Heights count from the housing's foot, valve shut; the part then rises 45 mm.
- Job: lifts a valve's stem by air from below, against 535 N (shut) to 860 N (open) of springs.
- Air: 5 to 7 bar.
- Cylinder: 60 mm bore, floor at 58.5 mm, upper stop at 115 mm.
- Floor: a 30.3 mm hole with an O-ring for a 30 mm rod.
- Bellows: 24 mm wide, inside the rod; its end ring's top is at 44 mm, and needs a 3 mm dowel 8 mm off the axis.
- Stem: 7.95 mm shank, M8 nut and 16.2 mm washer, end at 62 mm.
- Spring cup: 49.6 mm flange, seat at 62.5 mm.
- Guide bush: 30.05 mm bore, from 0.5 to 7.5 mm, with a 2.75 mm pin at 4 mm, on the same side of the axis as the dowel.
- Bought rings: O-ring of 2.5 mm cord; guide band 3 by 1.5 mm.
- 200 °C; 500 a year.

With a 30 mm rod in a 60 mm bore, 5 bar gives 0.5 × 2,121 = 1,060 N, which beats the open springs by 200 N.

Piston and hollow rod are one turned piece of 6061, hard anodised for sliding. The rod's 27 mm bore leaves 1.5 mm round the bellows. Its wall is 1.5 mm, and 7 bar from outside puts 0.7 × 15/1.5 = 7 MPa on it.

A crown 7.5 mm thick sits on the bellows ring and holds the dowel. The nut lies in a 22 mm well above it, below the spring cup's seat.

The head is 59.6 mm wide and spans 59.5 to 70 mm. It stays 1 mm off the floor, so the springs press on the valve's seat and not on the cylinder. The O-ring's groove is 2.2 mm deep from the bore, for 12% squeeze; the guide band sits above it. A 2.8 mm hole in the rod's foot takes the bush's pin.

The part in OpenSCAD (millimetres):

```openscad
// Piston. Piston and hollow rod in one; the bellows nests in the rod, whose mouth is eased for its folds.

$fn = 96;

STROKE = 45;
DOWEL_D = 3;
BELLOWS_L = 40;
RING_H = 5.5;
SHANK_D = 8;
KEY_AT = 8;
BASE_T = 7;
HOUSING_W = 64;
HOUSING_L = 115;
CYLINDER_D = 60;
LEAD_IN = [0.6, 1.5];
ROD_D = 30;
ROD_BORE = 27;
ROD_FOOT = 0.5;
PISTON_D = 59.6;
PISTON_T = 10.5;
WELL_D = 50;
WELL_H = 7.5;
PISTON_TOP = HOUSING_L - STROKE;
PISTON_UNDER = PISTON_TOP - PISTON_T;
NUT_WELL_D = 22;
NUT_WELL_H = 11;
CUP_SEAT = PISTON_TOP - WELL_H;
NUT_SEAT = CUP_SEAT - NUT_WELL_H;
CROWN = 2 * RING_H + BELLOWS_L - BASE_T;
GROOVE_W = 3.3;
GROOVE_H = 2.2;
PISTON_SEAL_AT = PISTON_UNDER + 3;
BAND_W = 3.2;
BAND_T = 1.5;
BAND_AT = PISTON_TOP - 3.1;
BUSH_H = 7;
DOG_D = 2.8;
GUIDE_PIN_AT = ROD_FOOT + BUSH_H / 2;
eps = 0.01;

// A solid of revolution about z, from [diameter, height] corners.
module turned(outline) {
    rotate_extrude()
        polygon([for (c = outline) [c[0] / 2, c[1]]]);
}

module ring(outer, bore, height, z = 0) {
    turned([[bore, z], [outer, z], [outer, z + height], [bore, z + height]]);
}

// A plane beside the part, on the side of the bush's pin; its y points down.
module back_face() {
    translate([0, HOUSING_W / 2, 0])
        rotate([-90, 0, 0])
            children();
}

difference() {
    turned([
        [ROD_BORE, ROD_FOOT + LEAD_IN[1]],
        [ROD_BORE + LEAD_IN[0], ROD_FOOT],
        [ROD_D - 2 * LEAD_IN[0], ROD_FOOT],
        [ROD_D, ROD_FOOT + LEAD_IN[1]],
        [ROD_D, PISTON_UNDER],
        [PISTON_D, PISTON_UNDER],
        [PISTON_D, PISTON_TOP],
        [WELL_D, PISTON_TOP],
        [WELL_D, CUP_SEAT],
        [NUT_WELL_D, CUP_SEAT],
        [NUT_WELL_D, NUT_SEAT],
        [SHANK_D, NUT_SEAT],
        [SHANK_D, CROWN],
        [ROD_BORE, CROWN]
    ]);
    ring(CYLINDER_D, CYLINDER_D - 2 * GROOVE_H, GROOVE_W, PISTON_SEAL_AT - GROOVE_W / 2);
    ring(CYLINDER_D, CYLINDER_D - 2 * BAND_T, BAND_W, BAND_AT - BAND_W / 2);
    back_face()
        translate([0, -GUIDE_PIN_AT, -HOUSING_W / 2])
            cylinder(d = DOG_D, h = HOUSING_W / 2);
    translate([0, KEY_AT, CROWN - eps])
        cylinder(d = DOWEL_D, h = NUT_SEAT - CROWN + 2 * eps);
}
```
